Insulate one flank of a stator tooth from its coil; each motor has 24 such flanks, so we need 960,000 pieces a year.

Measured from the motor's axis, the flank runs from radius 15.8, under the tooth's tip, to 24, where the yoke begins. Seen from the flank, the tip stands out 0.8 mm and the yoke's face runs 4.4 mm to the middle of the slot. The slot's middle is about 2.2 mm from the flank at the tip. A flat strip of 0.25 mm laminate stands there, between this coil and the next tooth's. The stack is 50 mm long, with a plastic cap on each end whose skirt lies flush with the flank.

The coil lies between radius 16.1 and 23.7. It is 1.8 mm deep at the tip and 2.9 mm at the yoke, and is wound tight from 0.56 mm wire. The drive's link is at about 310 V. The winding is class F and is later potted.

Every tenth of a millimetre here is taken from the copper, so the liner is a thin sheet and not a moulded wall: 0.25 mm polyester, ordered as a class F laminate. It is cut on a steel-rule die and folded hot into a channel.

The web covers the flank from 15.8 to 24. The leg at the tip is 2 mm long and the leg along the yoke 4.2 mm. The first ends about level with the coil's outside, the second 1 mm past it. Both stop short of the slot's middle, so the strip there and the next tooth's liner have room. The leg at the tip clears the strip's side by 0.10 mm. The strip's outer edge ends 0.15 mm short of the leg along the yoke; if the strip slides outward, it has only 0.03 mm beside that leg's end, so neither leg should be longer. The folds have an inside radius of 0.25 mm, equal to the thickness.

The liner is 51 mm long and stands 0.5 mm over each end of the stack, so it laps the caps. It needs no fastening, since the coil traps it.

The part in OpenSCAD (millimetres):

```openscad
// Slot liner. A channel on each flank of a tooth, its web on y = 0.

$fn = 96;

STACK_L = 50;
SLOT_TOP = 15.8;
SLOT_FLOOR = 24;
LINER_T = 0.25;
LINER_R = 0.25;
LINER_OVER = 0.5;
LINER_LEGS = [2, 4.2];

inner = LINER_LEGS[0];
outer = LINER_LEGS[1];

bend = LINER_R + LINER_T;  // outside radius; both radii of a bend share a centre
top_bend = [SLOT_TOP + bend, bend];
floor_bend = [SLOT_FLOOR - bend, bend];

function arc(centre, r, from, to, steps = $fn / 4) =
    [for (i = [0:steps])
        let (a = from + (to - from) * i / steps)
        centre + r * [cos(a), sin(a)]];

module section() {
    polygon(concat(
        [[SLOT_TOP, inner]],
        arc(top_bend, bend, 180, 270),
        arc(floor_bend, bend, 270, 360),
        [[SLOT_FLOOR, outer], [SLOT_FLOOR - LINER_T, outer]],
        arc(floor_bend, LINER_R, 360, 270),
        arc(top_bend, LINER_R, 270, 180),
        [[SLOT_TOP + LINER_T, inner]]
    ));
}

module liner() {
    linear_extrude(height = STACK_L + 2 * LINER_OVER, center = true)
        section();
}

liner();
```
